Water passes a hollow ball joint in a robot's fire monitor. Needed: the socket, 400 a year.

Distances from the ball's centre, along the socket's axis unless stated:
- Ball: 96 mm across, held by two pins on a cross axis. Its neck, 66 mm thick, swings 30° each way.
- Pins: M16 × 1.5 thread, 14 mm journal, seated on flat faces 68 mm from the centre. Both must be in line.
- Ball seal: O-ring 92 × 3.5 mm.
- Next pipe part: bore 80 mm from 36 to 51.5 mm, then 76 mm to 62.5 mm; O-ring 71 × 3 mm.
- Three M10 screws with 7 mm dog points enter that part at 44 mm, at 105, 225 and 345° from the pin axis, counter-clockwise as seen from that part toward the ball. They must hold the socket and set its roll.
- Waterway at least 55 mm. 10 bar, proof 15.

A round body with two side bosses would waste much bar, so it is investment-cast in A356 and machined at its seats, faces and holes.

The ball seat has a 48.3 mm radius. From the ball's equator to the lip it runs straight, so the ball slides in and the pins hold it. The lip ends 16 mm past the centre; the neck at 30° clears it by about 1 mm. The ball seal's groove squeezes its cord by a fifth.

At 15 bar the water pushes with 1.5 × 6,740 = 10.1 kN, 5 kN a pin. Each boss is 31 mm thick, with a reamed 14 mm pilot to locate the pin; the thread only holds it. Both pilots are reamed in one pass.

The other end is a stepped spigot, 80 and 76 mm, with its O-ring on the smaller step. It must hold 6.8 kN. Three flat seats, 7.5 mm wide and 5 mm deep, take the dog points. The throat is 62 mm.

CAD program (build123d, mm):

```python
"""Tilt socket."""

from collections import namedtuple
from functools import cache
from math import hypot, radians, sqrt, tan
from build123d import *

SIDES = (-1, 1)
X = Vector(1, 0, 0)
G14, G212, M16_FINE = 13.16, 75.18, 16  # major diameters of G1/4, G2 1/2 and M16 x 1.5
PITCH = {3: 0.5, 4: 0.7, 5: 0.8, 6: 1, 8: 1.25, 10: 1.5, 12: 1.75, G14: 1.337, M16_FINE: 1.5, 19: 1, 22: 1.5, G212: 2.309}
DOG_POINT = {10: (7, 5)}  # ISO 4028: diameter and length
DRILL_POINT = 140
LEAD_IN = 0.5
REAM_STOCK = 0.3
Bore = namedtuple("Bore", "at along d depth kind sink", defaults=("clear", 0))  # kind: clear, tapped, blind (tapped), reamed, seat (reamed and blind) or flat
Curve = namedtuple("Curve", "r z radius")  # a corner of a turned outline that is reached by an arc; + bulges to the right of the way


def facing(at, way, x_dir=None):
    """A place whose z points along way."""
    return Plane(origin=at, x_dir=x_dir, z_dir=way).location


def tap_drill(size):
    return round((size - PITCH[size]) * 10 + 0.01) / 10


def drilled_depth(bore):
    return bore.depth + 3 * PITCH[bore.d] if bore.kind == "blind" else bore.depth + 1.5 * (bore.kind == "seat")


def drill(bores):
    """Cuts holes in the piece that is being built."""
    tools = []
    for b in bores:
        r = b.d / 2
        wall = [(b.sink / 2, -0.01), (b.sink / 2, 0), (r, b.sink / 2 - r)] if b.sink else [(r, -0.01)]
        if b.kind in ("blind", "seat"):
            core, deep = (tap_drill(b.d) if b.kind == "blind" else b.d - REAM_STOCK) / 2, drilled_depth(b)
            floor = [(core, b.depth), (core, deep), (0, deep + core / tan(radians(DRILL_POINT / 2)))]
        else:
            floor = [(0, b.depth)]
        section = Face(Wire.make_polygon([(u, 0, v) for u, v in [(0, -0.01), *wall, (r, b.depth), *floor]]))
        tools.append(facing(b.at, b.along) * Solid.revolve(section, 360, Axis.Z))
    add(tools, mode=Mode.SUBTRACT)


def corners(outline):
    """A turned outline, counter-clockwise in (r, z), with its chamfers (r, z, size) worked out."""
    points = []
    for k, p in enumerate(outline):
        if isinstance(p, Curve) or len(p) == 2:
            points.append(p if isinstance(p, Curve) else Curve(*p, 0))
            continue
        for q in (outline[k - 1], outline[(k + 1) % len(outline)]):
            share = p[2] / hypot(q[0] - p[0], q[1] - p[1])
            points.append(Curve(p[0] + (q[0] - p[0]) * share, p[1] + (q[1] - p[1]) * share, 0))
    return points


def turned(outline):
    points = corners(outline)
    with BuildPart() as body:
        with BuildSketch(Plane.XZ):
            with BuildLine():
                for a, b in zip(points, points[1:] + points[:1]):
                    RadiusArc(a[:2], b[:2], -b.radius) if b.radius else Line(a[:2], b[:2])
            make_face()
        revolve(axis=Axis.Z)
    return body.part


class Bearing(namedtuple("Bearing", "bore outside width")):
    journal = property(lambda self: self.bore + 0.01)  # k5
    seat = property(lambda self: self.outside - 0.02)  # N7


BALL_R = 48
SOCKET_R, SOCKET_LIP, SOCKET_FACE, SOCKET_END, THROAT_R = BALL_R + 0.3, -16, 36, 62, 31
SOCKET_OUTSIDE, SOCKET_ARC, BEAD_R, BEAD_Z, BEAD_W = (54, 55), 80, 58.5, 8, 2
BOSS_D, BOSS_CAP, BOSS_TOP = 31, 36, 68
BALL_SEAL_Z = 12.6
SEAL_GROOVE_R = 49.15
SPIGOT_R, SPIGOT_STEP, SPIGOT_NOSE_R, SPIGOT_PLAY = 40, 51, 38, 0.03
SPIGOT_SEAL_Z = 56
SPIGOT_GROOVE_R = 35.6
LOCK_Z, LOCK_ROLLS, LOCK_SCREW, LOCK_PLAY = 44, (105, 225, 345), (10, 20), 0.5  # each dog has this play in its seat, and is tightened on to the seat's floor
COLLAR_R = SOCKET_OUTSIDE[1]
BUSH = Bearing(14, 16, 10)


def on_socket(z):
    return sqrt(SOCKET_R**2 - z**2)


def rolled(angle, r, across, z):
    return Vector(r, across, z).rotate(Axis.Z, angle)


def radial(roll, r, z, *sizes):
    return Bore(rolled(roll, r, 0, z), rolled(roll, -1, 0, 0), *sizes)


SEAL_GROOVE, SPIGOT_GROOVE = (BALL_SEAL_Z - 2.2, BALL_SEAL_Z + 2.2), (SPIGOT_SEAL_Z - 2, SPIGOT_SEAL_Z + 2)
SOCKET_SKIN = [Curve(BEAD_R, BEAD_Z - BEAD_W / 2, SOCKET_ARC), Curve(BEAD_R, BEAD_Z + BEAD_W / 2, 0.6 * BEAD_W), Curve(SOCKET_OUTSIDE[1], SOCKET_FACE, SOCKET_ARC)]
SPIGOT = [(r - SPIGOT_PLAY, *rest) for r, *rest in ((SPIGOT_R, SOCKET_FACE), (SPIGOT_R, SPIGOT_STEP, LEAD_IN), (SPIGOT_NOSE_R, SPIGOT_STEP), (SPIGOT_NOSE_R, SPIGOT_GROOVE[0]))]
SPIGOT += [*[(SPIGOT_GROOVE_R, z) for z in SPIGOT_GROOVE], (SPIGOT_NOSE_R - SPIGOT_PLAY, SPIGOT_GROOVE[1]), (SPIGOT_NOSE_R - SPIGOT_PLAY, SOCKET_END, 1)]
SOCKET = [(SOCKET_R, SOCKET_LIP, 1), (SOCKET_OUTSIDE[0], SOCKET_LIP), *SOCKET_SKIN, *SPIGOT, (THROAT_R, SOCKET_END), (THROAT_R, on_socket(THROAT_R)), Curve(on_socket(SEAL_GROOVE[1]), SEAL_GROOVE[1], -SOCKET_R),
          (SEAL_GROOVE_R, SEAL_GROOVE[1]), (SEAL_GROOVE_R, SEAL_GROOVE[0]), (on_socket(SEAL_GROOVE[0]), SEAL_GROOVE[0]), Curve(SOCKET_R, 0, -SOCKET_R)]
SOCKET_BOSS = [(0, SOCKET_R + 2), (BOSS_D / 2, SOCKET_R + 2), (BOSS_D / 2, BOSS_TOP - 8), (BOSS_CAP / 2, BOSS_TOP - 5), (BOSS_CAP / 2, BOSS_TOP - 2), Curve(BOSS_CAP / 2 - 2, BOSS_TOP, 2), (0, BOSS_TOP)]
SOCKET_HOLES = [Bore((s * BOSS_TOP, 0, 0), -s * X, M16_FINE, 10.5, "blind") for s in SIDES]
PIN_PILOT = Bore((BOSS_TOP, 0, 0), -X, BUSH.bore, BOSS_TOP + SOCKET_R + 8, "reamed")  # through both walls in line: it locates the pins, and their threads only hold them
LOCK_SEATS = [radial(roll, SPIGOT_R, LOCK_Z, DOG_POINT[LOCK_SCREW[0]][0] + LOCK_PLAY, SPIGOT_R - COLLAR_R + LOCK_SCREW[1], "flat") for roll in LOCK_ROLLS]


def socket_bosses():
    with Locations(*[facing((0, 0, 0), s * X) for s in SIDES]):
        add(turned(SOCKET_BOSS))


@cache
def make_socket():
    with BuildPart() as socket:
        add(turned(SOCKET))
        socket_bosses()
        split(bisect_by=Plane.XY.offset(SOCKET_LIP))  # facing the lip leaves a flat on each boss's cap
        drill([*SOCKET_HOLES, PIN_PILOT, *LOCK_SEATS])
    return socket.part


result = make_socket()
```
